Please close the open side of a robot's forearm. Take the wrist's bend axis as datum, x forward, z up.

The forearm's flat face starts at x −263 as a band 74 wide, centred at z 46. At x −184.5 it bends 14° down, runs to the axis and ends in a disc 96 across. The bend is rounded R180 above and R100 below, and the disc blends in with R20. The rear corners are R7 below, and above a 15 mm bevel rounded R12. The face is a rim 7 wide round a recess. It has M3 threads at (−175, 77.6), (−258.5, 68), (−258.5, 13.5), (−49, −22.3) and (43.2, −10.8).

Leads stand up to 11.5 mm out of the face and lie in a loose turn, 75 across, round the axis. They move as the wrist bends and mustn't chafe.

Chips and knocks from outside. It is taken off for service. Annual quantity: 60.

The leads stand 11.5 mm proud, so the cover is 13 mm deep inside, with a 3 mm top: 16 in all. Its outline is that of the forearm, so the two edges run flush.

The room inside keeps 9 mm from the outline. At the round end that leaves a radius of 39 for a turn of leads with a radius of 37.5. The thick edge also allows a 6.5 mm bevel outside, which turns knocks aside and still leaves nearly 4 mm of metal at the inner corner.

The room's edge at the joint face stands 2 mm inside the forearm's rim, close to the moving leads, which can chafe on a square edge. So it is rounded to R1 all round. That leaves a flat 8 mm wide, which still covers the forearm's 7 mm rim.

The threads lie in a narrow rim, so the screws have to pass through the cover's edge. Each head sits in a scallop 6.5 wide that is open outward and leaves 7 mm under the head. An M3 × 12 then reaches 5 mm into the forearm, and a key comes in from the side face.

It is milled from 6061-T6 and anodised. Sixty a year are too few for a mould or die.

The part in build123d (millimetres):

```python
"""Near cover. The origin lies 400 behind the wrist's bend axis, in the forearm's middle plane; the joint face is at y = -58, and the outside looks toward -Y."""

import math
from build123d import *

FORE = 400                          # x of the wrist's bend axis


def polar(radius, angle, at=(0, 0)):
    return at[0] + radius * math.cos(math.radians(angle)), at[1] + radius * math.sin(math.radians(angle))


CLEARANCE = {3: 3.4, 4: 4.5, 5: 5.5, 6: 6.6, 8: 9, 10: 11}
COUNTERBORE = {3: 6.5, 4: 8, 5: 10, 6: 11, 8: 15, 10: 18}
BEAM_BACK, BEAM_HALF, BEAM_SIDE, CRANK, SLOPE, TIP = 137, 37, 58, 46, 14, 96
BEAM_CORNER, KNEE_TOP, KNEE_BOTTOM, TIP_BLEND = 15, 180, 100, 20
RIM = 7
SIDE_COVER, SIDE_BEVEL, SIDE_WALL, SIDE_SEAT, SIDE_ROUND = 16, 6.5, 3, 7, 1
SIDE_SCREWS = [(225, 77.6, 82), (141.5, 68, 160), (141.5, 13.5, 225), (351, -22.3, 256), (*polar(44.5, -14, (FORE, 0)), -14)]   # x, z, way out
SECTION = {"X": Plane.YZ, "Y": Plane.XZ, "Z": Plane.XY}       # outlines lie in (y, z), (x, z) and (x, y)
WAY = {"X": Vector(1, 0, 0), "Y": Vector(0, 1, 0), "Z": Vector(0, 0, 1)}
CUT = Mode.SUBTRACT


def outline(corners):
    """A polygon of (u, v) or (u, v, corner radius)."""
    with BuildSketch() as sketch:
        with BuildLine():
            Polyline(*(corner[:2] for corner in corners), close=True)
        make_face()
        for u, v, *radius in corners:
            if radius:
                fillet(sketch.vertices().sort_by_distance((u, v, 0))[0], radius[0])
    return sketch.sketch


def disc(diameter, at=(0, 0)):
    with BuildSketch() as sketch, Locations(at):
        Circle(diameter / 2)
    return sketch.sketch


def oblong(length, width, at=(0, 0), turn=0):
    with BuildSketch() as sketch, Locations(at):
        SlotOverall(length, width, rotation=turn)
    return sketch.sketch


def corners_of(region):
    """The sharp corners of a face, as (vertex, True if it is an outside corner)."""
    for vertex in region.vertices():
        spot = Vector(vertex)
        legs = [e.tangent_at(end) * (1 - 2 * end) for e in region.edges() for end in (0, 1) if (e @ end - spot).length < 1e-4]
        between = legs[0] + legs[1]
        if between.length > 0.05:
            yield vertex, region.is_inside(spot + between.normalized() * 0.05)


def merged(*outlines, less=(), within=None, inside=0, outside=0):
    """Outlines joined, trimmed, and rounded at their inside and outside corners."""
    with BuildSketch() as sketch:
        for shape in outlines:
            add(shape)
        for shape in less:
            add(shape, mode=CUT)
        if within:
            add(within, mode=Mode.INTERSECT)
        for radius, kind in ((inside, False), (outside, True)):
            sharp = [v for region in sketch.faces() for v, convex in corners_of(region) if convex == kind] if radius else []
            if sharp:
                fillet(sharp, radius)
    return sketch.sketch


def laid(shape, axis, at):
    return Pos(WAY[axis] * at) * (SECTION[axis] * shape)


def slab(shape, axis, start, end, mode=Mode.ADD):
    """Extrudes an outline along X, Y or Z, from start to end."""
    extrude(laid(shape, axis, start), amount=abs(end - start), dir=WAY[axis] * math.copysign(1, end - start), mode=mode)


def rim(part, axis, at):
    """The outer edges of the flat faces at that height."""
    flat = [f for f in part.faces().filter_by(SECTION[axis]) if abs(f.center().dot(WAY[axis]) - at) < 1e-4]
    return [edge for f in flat for edge in f.outer_wire().edges()]


def edged(shape, axis, start, end, bevel=0, radius=0, both=False):
    """A slab whose far end, or both, is chamfered or rounded."""
    with BuildPart() as part:
        slab(shape, axis, start, end)
        edges = rim(part, axis, end) + (rim(part, axis, start) if both else [])
        if bevel:
            chamfer(edges, bevel)
        else:
            fillet(edges, radius)
    return part.part


def on(side, at, points=((0, 0),)):
    """Places on a face that looks toward side ("+Z", "-Y", ...), their z out of the metal."""
    sign, axis = int(side[0] + "1"), side[1]
    plane = SECTION[axis]
    return [Plane(plane.from_local_coords(p[:2]) + WAY[axis] * at, plane.x_dir, WAY[axis] * sign).location for p in points]


def drilled(places, diameter, depth):
    with Locations(*places):
        Cylinder(diameter / 2, depth, align=(Align.CENTER, Align.CENTER, Align.MAX), mode=CUT)


def bolted(places, size, depth, head=0):
    """A clearance hole, counterbored for the head."""
    drilled(places, CLEARANCE[size], depth)
    if head:
        drilled(places, COUNTERBORE[size], head)


def crank(margin):
    """The forearm's lower edge from its knee to the wrist's bend axis, and its upper edge back again, less a margin."""
    half, knee = BEAM_HALF - margin, FORE - CRANK / math.tan(math.radians(SLOPE))
    shift = half * math.tan(math.radians(SLOPE / 2))
    return [(knee - shift, CRANK - half, KNEE_BOTTOM + margin), polar(half, 270 - SLOPE, (FORE, 0)),
            polar(half, 90 - SLOPE, (FORE, 0)), (knee + shift, CRANK + half, KNEE_TOP - margin)]


def beam_outline(margin=0):
    """The side of the forearm and of its covers, less a margin all round."""
    back, low, high = BEAM_BACK + margin, CRANK - BEAM_HALF + margin, CRANK + BEAM_HALF - margin
    beam = outline([(back, low, 7), *crank(margin), (back + BEAM_CORNER, high, 12), (back, high - BEAM_CORNER, 12)])
    return merged(beam, disc(TIP - 2 * margin, (FORE, 0)), inside=TIP_BLEND + margin)


face, top = -BEAM_SIDE, -BEAM_SIDE - SIDE_COVER
with BuildPart() as cover:
    add(edged(beam_outline(), "Y", face, top, bevel=SIDE_BEVEL))
    slab(beam_outline(RIM + 2), "Y", face, top + SIDE_WALL, CUT)
    # the room's edge at the joint face is rounded, so the moving leads don't chafe on it
    fillet(cover.faces().sort_by(Axis.Y)[-1].inner_wires()[0].edges(), SIDE_ROUND)
    # each screw's head lies in a scallop at the edge
    for x, z, way in SIDE_SCREWS:
        slab(oblong(4 * COUNTERBORE[3], COUNTERBORE[3], polar(1.5 * COUNTERBORE[3], way, (x, z)), way), "Y", face - SIDE_SEAT, top, CUT)
    bolted(on("-Y", top, SIDE_SCREWS), 3, SIDE_COVER)

result = cover.part
```
